Turn a lever, and this part raises a record player's arm off the record; turn it back, and the arm sinks slowly. The stylus, 192 mm from the arm's post, must rise at least 5 mm.

Heights are from the chassis's top, angles about the post. The arm is a 6 mm tube, underside at height 22, that swings from 270° (parked) to 222°. Your part slides in an upright ABS guide at 26 mm radius, 275°. Its bore would be 7.85 mm at height 19 and narrows downward by 0.5° a side; the guide ends at 15 above and -2 below. A slot in it, 2 mm wide at the guide's top, narrows likewise down to its floor at height 6. It faces the lever's ramp, which pushes up at 26 mm radius, 258°: from height 3, by 2.4 mm. A spring, 9.6 mm across, sits under the guide and pushes your lower end, at -13, down. Damping grease fills the guide.

A switch nudges the raised, parked arm inward with about 4 Nmm; it must stay put. 50,000 a year.

Acetal, moulded in one piece, runs easily both in the ABS guide and on the lever's ramp.

An arc 4 mm wide and 2 mm thick follows the tube's path at 26 mm radius, from 275° to 218°, so the arm is supported wherever it stands. Its top is at height 21. The 1 mm gap keeps it off the tube while a record plays. The stylus rises (2.4 - 1) x 192 / 26 = 10 mm, less the play in the arm's pivot.

The stem is 7.6 mm across and tapers with the guide, which leaves an even 0.25 mm on the diameter for the grease. It is cored from above, and a screw and washer in its foot hold the spring.

The ramp pushes 7.7 mm beside the stem. A leg with a ball end of 1.5 mm radius rides on it, and a 1.8 mm web ties leg to stem and runs in the guide's slot, so the part cannot turn.

Where the parked tube lies, a notch 0.3 mm deep holds it against the switch. The lift there is still (1.1 x 192) / 26 = 8 mm before play.

The model, in CadQuery:

```python
"""Cue platform, lowered. The origin is on the stem's axis, level with the chassis's top; the arm's post stands at centre."""

from math import cos, radians, sin, tan
import cadquery as cq

BOSS_HOLE = 2.3
SHELL = 2
ARM_Z = 25
SWING = 48
TUBE_D = 6
CUE_R = 26
CUE_ANGLE = 275
CUE_LEG_ANGLE = 258
CUE_GAP = 1
STEM_D = 7.6
STEM_FOOT = -13
WEB_T = 1.8
WEB_FOOT = 7
CUE_LEVER_T = 3
CUE_NOTCH = 0.3  # keeps the cued arm over its rest, against the park switch's blade
PLATFORM_TOP = ARM_Z - TUBE_D / 2 - CUE_GAP


def polar(r, angle):
    return r * cos(radians(angle)), r * sin(radians(angle))


def post(d, z0, z1, draft=0.5):
    """A round boss or core, d across at z0, that narrows toward z1."""
    h = abs(z1 - z0)
    return cq.Solid.makeCone(
        d / 2, d / 2 - h * sin(radians(draft)), h, cq.Vector(0, 0, z0), cq.Vector(0, 0, z1 - z0)
    )


CUE_LEG = cq.Vector(*polar(CUE_R, CUE_LEG_ANGLE)) - cq.Vector(*polar(CUE_R, CUE_ANGLE))


def cue_web(thickness, foot):
    """The web from the cue platform's stem to its leg; it runs in the guide's slot."""
    top = PLATFORM_TOP - SHELL
    half = thickness / 2
    half_foot = half - (top - foot) * tan(radians(0.5))
    section = cq.Plane(origin=(0, 0, 0), xDir=(-CUE_LEG.y, CUE_LEG.x, 0), normal=CUE_LEG.toTuple())
    return (
        cq.Workplane(section)
        .polyline([(-half_foot, foot), (half_foot, foot), (half, top), (-half, top)])
        .close()
        .extrude(CUE_LEG.Length)
    )


under, centre = PLATFORM_TOP - SHELL, -cq.Vector(*polar(CUE_R, CUE_ANGLE))
arc_end = 266 - SWING
arc_middle = (CUE_ANGLE + arc_end) / 2


def on_arc(r, angle):
    x, y = polar(r, angle)
    return centre.x + x, centre.y + y


tip = on_arc(CUE_R, arc_end)
tip_way = polar(2, arc_end - 90)

# an arc under the whole of the arm's swing
platform = (
    cq.Workplane("XY", origin=(0, 0, under))
    .moveTo(*on_arc(CUE_R + 2, CUE_ANGLE))
    .threePointArc(on_arc(CUE_R + 2, arc_middle), on_arc(CUE_R + 2, arc_end))
    .threePointArc((tip[0] + tip_way[0], tip[1] + tip_way[1]), on_arc(CUE_R - 2, arc_end))
    .threePointArc(on_arc(CUE_R - 2, arc_middle), on_arc(CUE_R - 2, CUE_ANGLE))
    .close()
    .extrude(SHELL)
)
hub = cq.Workplane("XY", origin=(0, 0, under)).circle(STEM_D / 2 + 0.6).extrude(SHELL)

# the leg that rides on the lever's ramp
leg = post(3.3, under, CUE_LEVER_T + 1.5, 0.6).translate(CUE_LEG)
leg_tip = cq.Workplane("XY", origin=(CUE_LEG.x, CUE_LEG.y, CUE_LEVER_T + 1.5)).sphere(1.5)

boss_hole = cq.Workplane("XY", origin=(0, 0, STEM_FOOT)).circle(BOSS_HOLE / 2).extrude(9)

# the notch for the parked arm's tube
notch = (
    cq.Workplane("XZ", origin=(centre.x, 0, PLATFORM_TOP - CUE_NOTCH + TUBE_D / 2))
    .circle(TUBE_D / 2)
    .extrude(STEM_D, both=True)
)

result = (
    platform.union(hub)
    .union(post(STEM_D, under, STEM_FOOT))
    .union(cue_web(WEB_T, WEB_FOOT))
    .union(leg)
    .union(leg_tip)
    .cut(post(3.8, PLATFORM_TOP, STEM_FOOT + 11))
    .cut(boss_hole)
    .cut(notch)
)
```
